What we need is the hard round centre of a tilting seat, on which the patient's weight rests. Datum: its centre, on the seat plate's flat upper face. A glued rubber pad, 10 mm thick, surrounds it with a hole of 378 mm. The centre piece should stand slightly above the pad.

Screws that service must reach lie in the plate underneath, up to 135 mm from the centre, so the piece has to come off quickly. A turned button holds it in the middle: a 24 mm shank, and a head 36 mm across and 3.3 thick whose underside presses down 9 mm above the plate. The button's top should end almost flush.

Load: 1,500 N, spread by the patient's seat. Rooms vary by about 20 °C, and the surface is wiped with disinfectant. 150 a year.

The plate below carries the load, so this piece only has to be hard, smooth and easy to clean. I cut it from 12 mm ABS sheet on the router, which needs no mould at 150 a year. It stands 2 mm above the pad.

One button holds it, so one screw frees everything underneath. The middle hole is 24.4 mm. A recess 36.6 mm wide and 3 deep leaves the 9 mm of material that the head clamps, and the head ends 0.3 mm proud.

The diameter is 376 mm, 1 mm less all round than the pad's hole. Held only in the centre, the disc can grow freely: over 20 °C that is about 0.3 mm at the edge.

Sixteen radial grooves, 12 mm wide and 3 deep, pattern the top. They end 10 mm inside the rim and leave 9 mm of sheet below.

The patient sits on the upper edges of rim and grooves, and the rim stands 2 mm above the pad. Square edges wouldn't be smooth there, so I round them to a radius of 1 mm, which the router does with a rounding cutter. Where the grooves lie closest, 3.6 mm apart, that still leaves 1.6 mm flat. The recess keeps its square edge, because the button's head fills it to within 0.3 mm all round.

CAD program (build123d, mm):

```python
"""Seat disc."""

from build123d import *

HUNG = (Align.CENTER, Align.CENTER, Align.MAX)
CUT = Mode.SUBTRACT
SEAT_DISC_D, SEAT_DISC_T, SEAT_RAYS, SEAT_RAY, SEAT_RAY_W, SEAT_RAY_DEEP, SEAT_BUTTON_D = 376, 12, 16, (40, 172), 12, 3, 36
SEAT_BUTTON_HEAD = 3.3
SEAT_BUTTON_SHANK = 24
SEAT_BUTTON_LIFT = 0.3
SEAT_DISC_EDGE = 1  # radius of the upper edges, on which the patient sits
SEAT_DISC_HOLE = SEAT_BUTTON_SHANK + 0.4
SEAT_DISC_RECESS = (SEAT_BUTTON_D + 0.6, SEAT_BUTTON_HEAD - SEAT_BUTTON_LIFT)


def ring_section(outer, inner):
    with BuildSketch() as section:
        Circle(outer / 2)
        if inner:
            Circle(inner / 2, mode=CUT)
    return section.sketch


with BuildPart() as part:
    extrude(ring_section(SEAT_DISC_D, SEAT_DISC_HOLE), SEAT_DISC_T)
    with BuildSketch(Plane.XY.offset(SEAT_DISC_T)):
        with PolarLocations(sum(SEAT_RAY) / 2, SEAT_RAYS):
            SlotCenterToCenter(SEAT_RAY[1] - SEAT_RAY[0], SEAT_RAY_W)
    extrude(amount=-SEAT_RAY_DEEP, mode=CUT)
    fillet(part.faces().sort_by(Axis.Z)[-1].edges(), SEAT_DISC_EDGE)  # before the recess, whose edge stays square round the button
    with Locations((0, 0, SEAT_DISC_T)):
        Cylinder(SEAT_DISC_RECESS[0] / 2, SEAT_DISC_RECESS[1], align=HUNG, mode=CUT)

result = part.part
```
